Round the mouth of a 1,700 °C muffle furnace, a plate must close the front of the lined casing, from the fibre collar out to the cooler shell. Taken from the chamber's axis, the collar is 380 mm square and comes through flush with the plate's front; the shell's opening is 594 mm wide and 599 mm high with its middle 46 mm above the axis, and the casing's 1.5 mm walls meet the plate from behind, 576 mm wide overall, from 251.5 mm below to 250 mm above the axis. The latched door presses on the collar only, live heater terminals stand in the space above the casing, where IP20 applies, and 300 plates are needed a year.

Heat decides this plate: its inner rim lies close to the hot collar while its outer edge stays near the cool shell. It bears no load from the door, so 1.5 mm DC01 sheet is enough. It is laser-cut flat, welded to the casing and given a heat-resistant silicone paint.

The window is 381 mm square, which leaves the collar 0.5 mm all round. From each of its corners a slit 1.5 mm wide runs about 22 mm outwards. The hot rim can grow into these slits; in an unbroken frame the cooler metal outside would hold it, and the sheet could buckle. Each slit ends in a 4 mm hole, so that no crack starts from a sharp end.

Outside, the plate measures 590 × 596 mm. That keeps it 2 mm from the shell at the sides and 1.5 mm at top and bottom.

Above the casing there is a row of 35 upright slots, 5 × 40 mm, too narrow for a finger to reach the terminals.

The model, in build123d:

```python
"""Front plate."""

import math
from build123d import *

THIN = 1.5
WIDTH = 650
SHELL_H = 655
FRAME = 28
OPENING_W, OPENING_H = WIDTH - 2 * FRAME, SHELL_H - 2 * FRAME
MOUTH = 250
HOT = 45
BACKING = 40
LINING = HOT + 2 * BACKING
LINED_H = MOUTH + 2 * LINING
BEARER_H = 30
AXIS_H = BEARER_H + THIN + LINED_H / 2
COLLAR = 380
PLATE_SLOT, PLATE_SLOT_PITCH, PLATE_SLOTS, PLATE_SLOT_Z, PLATE_RELIEF = (40, 5), 12.5, 35, 313, 206

with BuildPart() as front:
    with BuildSketch():
        with Locations((0, SHELL_H / 2 - AXIS_H)):
            RectangleRounded(OPENING_W - 4, OPENING_H - 3, 1)
        Rectangle(COLLAR + 1, COLLAR + 1, mode=Mode.SUBTRACT)
        with PolarLocations(PLATE_RELIEF * math.sqrt(2), 4, 45):  # slits let the hot rim grow
            Circle(2, mode=Mode.SUBTRACT)
            Rectangle(30, THIN, align=(Align.MAX, Align.CENTER), mode=Mode.SUBTRACT)
        with Locations((0, PLATE_SLOT_Z)), GridLocations(PLATE_SLOT_PITCH, 0, PLATE_SLOTS, 1):
            SlotOverall(*PLATE_SLOT, rotation=90, mode=Mode.SUBTRACT)
    extrude(amount=-THIN)

result = front.part
```
